Cooling air enters a transformer bay through a louvre field low in each gate leaf. In winter a sliding shutter closes it. This part sits behind the field, houses the shutter and has the openings that it covers.

Measured from the field's middle and the skin's inner face:

- Field 716 x 510 mm; its blades reach 13 mm inward.
- Shutter: 1 mm sheet, 605 mm high, cut with the same openings. Open, it reaches 404 mm to one side and 378 mm to the other; it closes by sliding 26 mm toward the latter, and must stop there.
- Its tongues press on plain skin 259 to 279 mm above and below the middle, and push it against this part.
- Its tab, 30 mm high, starts at the middle and must be reached from inside the bay.
- Air: at most 0.625 m³/s.
- Free room: 528 mm to each side, 454 mm up and down, 40 mm deep.
- Outdoor air, -45 to +40 °C. 160 a year.

A stroke of only 26 mm has to close everything, so the air passes through many narrow ports. They are 24 mm wide at 52 mm pitch. Half a pitch of travel brings the shutter's 28 mm webs over them, with 2 mm of overlap on each side.

Two rows of 13 ports, each 225 mm high, give 0.14 m², so the air moves at 0.625 / 0.14 = 4.5 m/s at most. The 60 mm band between the rows takes the slot for the tab, and the slot's end stops the shutter when it is closed.

The box is laser-cut from 2 mm DC01 and folded on four sides with relieved corners. It shuts the shutter in for good, and paint applied after that would stick the two together and miss the faces between them. So box and leaf are painted first, with the weld spots masked; then the box is tacked to the skin over the shutter, and the tacks are touched up. It measures 816 x 610 x 20 mm. Inside, 606 mm of height guides the 605 mm shutter, and 18 mm of depth holds blades and shutter with 4 mm to spare. The 50 mm margin round the field leaves plain skin for the tongues.

CAD program (FreeCAD, mm):

```python
"""Gate vent box."""

import math
import FreeCAD as App
import Part
from FreeCAD import Vector

BOTH = (-1, 1)


def about(size, middle=0):
    """The two ends of a size that is centred on middle."""
    return middle - size / 2, middle + size / 2


SKIN_T = 2
GATE_LOUVRE = dict(width=716, slats=17, pitch=30, slat=30, box=20)  # slat: the height that one takes; box: depth of the box behind it
VENT_EDGE, VENT_BAND, PORT_W, PORT_PITCH = 50, 60, 24, 52  # the box behind a louvre field, and its two rows of ports
SHUTTER_T = 1
SHUTTER_THROW = PORT_PITCH / 2
SHUTTER_GRIP = (30, 20)
Y = Vector(0, 1, 0)


def block(x, y, z):
    """A box between two values on each axis."""
    return Part.makeBox(x[1] - x[0], y[1] - y[0], z[1] - z[0], Vector(x[0], y[0], z[0]))


def folded(width, depth, length, t):
    """A sheet that is bent to a channel along Z, open at y = 0; the inside radius is one thickness."""
    w, bend, level = width / 2, width / 2 - 2 * t, depth - 2 * t

    def line(x0, y0, x1, y1):
        return Part.makeLine(Vector(x0, y0, -length / 2), Vector(x1, y1, -length / 2))

    def arc(side, radius):
        s = radius * math.sqrt(0.5)
        return Part.Arc(
            Vector(side * (bend + radius), level, -length / 2),
            Vector(side * (bend + s), level + s, -length / 2),
            Vector(side * bend, level + radius, -length / 2),
        ).toShape()

    section = Part.Face(Part.Wire([
        line(-bend, depth, bend, depth),
        arc(1, 2 * t),
        line(w, level, w, 0),
        line(w, 0, w - t, 0),
        line(w - t, 0, w - t, level),
        arc(1, t),
        line(bend, depth - t, -bend, depth - t),
        arc(-1, t),
        line(t - w, level, t - w, 0),
        line(t - w, 0, -w, 0),
        line(-w, 0, -w, level),
        arc(-1, 2 * t),
    ]))
    return section.extrude(Vector(0, 0, length))


def pan(width, height, depth, t):
    """A sheet with its outer face at y = depth and four edges folded to y = 0; the corners are relieved at the bends, and closed beyond."""
    relief, seam = 2 * t + 0.5, t + 0.3
    upright = folded(width, depth, height - 2 * relief, t)
    across = folded(height, depth, width - 2 * relief, t).rotated(Vector(0, 0, 0), Y, 90)
    beyond = (0, depth - 3 * t)
    walls = []
    for side in BOTH:
        walls.append(block(about(t, side * (width - t) / 2), beyond, about(height - 2 * seam)))
        walls.append(block(about(width - 2 * seam), beyond, about(t, side * (height - t) / 2)))
    return upright.fuse(across).removeSplitter().multiFuse(walls).removeSplitter()


def field_height(louvre):
    return (louvre["slats"] - 1) * louvre["pitch"] + louvre["slat"]


def vent_ports(louvre):
    high = (field_height(louvre) - VENT_BAND) / 2
    port = block(about(PORT_W), (0, louvre["box"]), about(high))
    port = port.makeFillet(4, [e for e in port.Edges if e.BoundBox.YLength > 1])
    count = louvre["width"] // PORT_PITCH
    return [
        port.translated(Vector((i - (count - 1) / 2) * PORT_PITCH, 0, side * (high + VENT_BAND) / 2))
        for i in range(count)
        for side in BOTH
    ]


louvre = GATE_LOUVRE

box = pan(louvre["width"] + 2 * VENT_EDGE, field_height(louvre) + 2 * VENT_EDGE, louvre["box"], SKIN_T)
box = box.cut(vent_ports(louvre))
box = box.cut(block((-1.5 * SHUTTER_T, SHUTTER_THROW + SHUTTER_T / 2), (0, louvre["box"]), about(SHUTTER_GRIP[0] + 4)))

result = box.removeSplitter()
Part.show(result)
```
